Three cables leave a swinging drive unit and twist as it tilts. They must be gripped at a fixed point below the unit's base plate, and this part carries the clamp.

Datum: midway between two M5 threads in the plate's underside, 20 mm apart along x.

- Clamp: two plastic halves, together 34 mm high, 84 mm long in y and 20 mm in x. It hangs with its top 145 mm below the plate and its centre at y = 92. Two M5 × 40 screws, 70 mm apart in y, come up through it.
- The cables run along x.
- A motor fills the space beyond x = 21, and a sheet cover stands at x = −27.
- Live brush gear hangs from y = 50 onward, down to 120 mm below the plate.
- An M8 screw's head, 13 mm across and 8 mm high, stands under the plate at x = 1, y = −20.
- Design pull on the cables: 100 N any way.
- 300 a year.

The clamp sits under live brush gear, so the bracket has to go down beside that gear and then reach beneath it. A strip bent twice does this: a 36 mm foot under the plate, a leg that drops 145 mm at y = 25, and a 113 mm tray.

The motor and the cover leave 48 mm. A 36 mm wide strip keeps 3 mm from the motor and 9 mm from the cover.

It is 6 mm S235. A pull along y bends the leg across its thickness: 100 N × 162 mm over 36 × 6²/6 = 216 mm³ gives 75 MPa. The worst pull slants back toward the foot and down, and bends the foot at its screws, where two 5.5 mm holes leave 25 mm of width: the lever is √(92² + 162²) = 186 mm, and 100 N × 186 mm over 25 × 6²/6 = 150 mm³ gives 124 MPa. S235 yields at 235 MPa, so it holds. The thickness also gives the clamp's screws 6 mm of thread in the tray, so no nuts are needed up among the live parts. The screws' 40 mm just passes the 34 mm clamp and the tray.

The blank is laser cut, bent to an 8 mm inside radius, drilled and tapped, then zinc plated.

The part in FreeCAD (millimetres):

```python
"""Cable hanger. Hangs under the drive unit's base plate; its tray carries the clamp for the twisting cables.

The origin lies in the plate's underside, at the leg's face: y = 0 here is y = 25 from the midpoint between the plate's two threads.
"""

import FreeCAD as App
import Part
from FreeCAD import Vector

CLEAR = {3: 3.4, 4: 4.5, 5: 5.5, 6: 6.6, 8: 9, 10: 11, 12: 13.5}
SADDLE_BOLT = 35
BRACKET_T, BRACKET_R, BRACKET_W, BRACKET_FOOT, BRACKET_BOLT, BRACKET_PITCH = 6, 8, 36, 36, 25, 20
HANGER_DROP = 145
HANGER_TRAY = 113
HANGER_SADDLE = 67


def rounded(shape, corners, radius):
    """Fillets the edges along x that run through corners (y, z)."""
    points = [Vector(0, y, z) for y, z in corners]
    edges = [e for e in shape.Edges if any(e.CenterOfMass.distanceToPoint(p) < 1e-3 for p in points)]
    return shape.makeFillet(radius, edges)


def bore(shape, points, d, z0, z1):
    holes = [Part.makeCylinder(d / 2, abs(z1 - z0), Vector(x, y, min(z0, z1))) for x, y in points]
    return shape.cut(holes)


FOOT_HOLES = [(side * BRACKET_PITCH / 2, -BRACKET_BOLT) for side in (-1, 1)]
HANGER_PROFILE = [
    (HANGER_TRAY, BRACKET_T - HANGER_DROP),
    (0, BRACKET_T - HANGER_DROP),
    (0, 0),
    (-BRACKET_FOOT, 0),
    (-BRACKET_FOOT, -BRACKET_T),
    (-BRACKET_T, -BRACKET_T),
    (-BRACKET_T, -HANGER_DROP),
    (HANGER_TRAY, -HANGER_DROP),
]

section = [Vector(-BRACKET_W / 2, y, z) for y, z in HANGER_PROFILE]
part = Part.Face(Part.makePolygon(section + section[:1])).extrude(Vector(BRACKET_W, 0, 0))

# Inside and outside of the two bends
part = rounded(part, [(0, BRACKET_T - HANGER_DROP), (-BRACKET_T, -BRACKET_T)], BRACKET_R)
part = rounded(part, [(0, 0), (-BRACKET_T, -HANGER_DROP)], BRACKET_R + BRACKET_T)

part = bore(part, FOOT_HOLES, CLEAR[5], -BRACKET_T, 0)
part = bore(part, [(0, HANGER_SADDLE + side * SADDLE_BOLT) for side in (-1, 1)], 5, -HANGER_DROP, BRACKET_T - HANGER_DROP)

result = part
Part.show(result)
```
